We need 12 million of these a year, for the 12 mm high stator stack of a single-phase fan motor with an outer rotor.

The stack slides onto a 12 mm tube and is glued there. Round it turns a four-pole ferrite ring, bore 41 mm, giving about 0.19 T in the gap at 6,000 rpm. Each of four teeth carries 30 turns of 0.75 mm wire over a 0.8 mm plastic liner, put in by a needle or flyer.

The rotor must never come to rest where it has no torque, and must always start the same way. The stack has to arrive at the winder in one piece, and its plastic end covers must fit only one way up.

The flux alternates at 200 Hz, so the core is stacked from insulated electrical steel, M400-50A, 0.5 mm thick. At this volume a progressive die is the obvious process.

A tooth face about 28 mm long gathers 0.19 T into a 6 mm tooth, giving 0.9 T. The flux then splits, and the 3 mm ring round the bore carries about the same. Both are well below saturation.

Each tooth face is an arc whose centre is shifted by 0.5 mm. The gap to the magnet grows from about 0.5 to 1.2 mm across it, so the rotor parks to one side of dead centre.

The slot mouths are 2.8 mm wide, to let the wire in. Four half-sheared pegs of 1.52 mm press into 1.50 mm pits in the next sheet and hold the stack together. With pegs on every sheet, though, the die would also lock each stack to the one before. So the first of every 24 sheets has 1.50 mm holes pierced right through in place of its pegs and pits, by a punch in the die that works on that sheet only. The second sheet's pegs press into these holes, and the end cover on that side needs no room for pegs. The program builds this sheet when `first` is set to True, and the other 23 as it stands. One corner of each slot has a 2.4 mm radius against 1.2 elsewhere, which keys the end covers. The 12.06 bore leaves room for glue.

CAD program (CadQuery, mm):

```python
"""Lamination. Each tooth's face lies off centre, so that the rotor parks past dead centre and starts the way it runs."""

from math import radians, sin
import cadquery as cq

seat_d = 12
glue = 0.06
lamination_t = 0.5
teeth = 4
core_r, ring_r, shoe_r, tooth_w, tooth_gap, shoe_shift = 20, 9, 17.4, 6, 2.8, 0.5
slot_corner, key_corner = 1.2, 2.4
peg_r, peg_d, peg_h, peg_fit = 16.8, 1.5, 0.25, 0.02  # the peg has the die's size, the pit the punch's
first = False  # True for the first of every 24 sheets, which has holes in place of pegs and pits


def is_key(edge):
    """Whether an upright edge is at the rounder corner of its slot."""
    x, y, _ = edge.Center().toTuple()
    return (x**2 + y**2) ** 0.5 > (ring_r + shoe_r) / 2 and x * y * (abs(x) - abs(y)) > 0


def slots(margin=0):
    """The four winding slots of the stator, less a margin. One corner of each is rounder, so the insulators take the stack one way up only."""
    width = tooth_w + 2 * margin
    return (
        cq.Workplane("XY")
        .circle(shoe_r - margin)
        .circle(ring_r + margin)
        .extrude(lamination_t)
        .cut(cq.Workplane("XY").rect(2 * core_r, width).extrude(lamination_t))
        .cut(cq.Workplane("XY").rect(width, 2 * core_r).extrude(lamination_t))
        .edges("|Z")
        .filter(lambda e: not is_key(e))
        .fillet(slot_corner - margin)
        .edges("|Z")
        .filter(is_key)
        .fillet(key_corner - margin)
    )


quarter = (
    cq.Workplane("XY")
    .center(0, -shoe_shift)
    .circle(core_r - shoe_shift * sin(radians(180 / teeth)))
    .extrude(lamination_t)
    .intersect(
        cq.Workplane("XY")
        .polyline([(0, 0), (2 * core_r, -2 * core_r), (2 * core_r, 2 * core_r)])
        .close()
        .extrude(lamination_t)
    )
)
outline = quarter
for i in range(1, teeth):
    outline = outline.union(quarter.rotate((0, 0, 0), (0, 0, 1), i * 360 / teeth))

gaps = (
    cq.Workplane("XY")
    .polarArray(shoe_r, 180 / teeth, 360, teeth)
    .rect(shoe_r / 2, tooth_gap)
    .extrude(lamination_t)
)
lamination = (
    outline.cut(slots())
    .cut(gaps)
    .edges("|Z")
    .filter(lambda e: abs(abs(e.Center().x) - abs(e.Center().y)) < tooth_gap)
    .fillet(0.4)
    .cut(cq.Workplane("XY").circle(seat_d / 2 + glue / 2).extrude(lamination_t))
)

# Half-sheared pegs lock each sheet in the pits of the one before, so the stack leaves the die in one piece.
# The first sheet has no pegs, and its pits go right through, so it doesn't lock to the stack before
pegs = (
    cq.Workplane("XY")
    .polarArray(peg_r, 0, 360, teeth)
    .circle((peg_d + peg_fit) / 2)
    .extrude(-peg_h)
)
pits = (
    cq.Workplane("XY", origin=(0, 0, lamination_t))
    .polarArray(peg_r, 0, 360, teeth)
    .circle(peg_d / 2)
    .extrude(-lamination_t if first else -peg_h)
)

result = (lamination if first else lamination.union(pegs)).cut(pits)
```
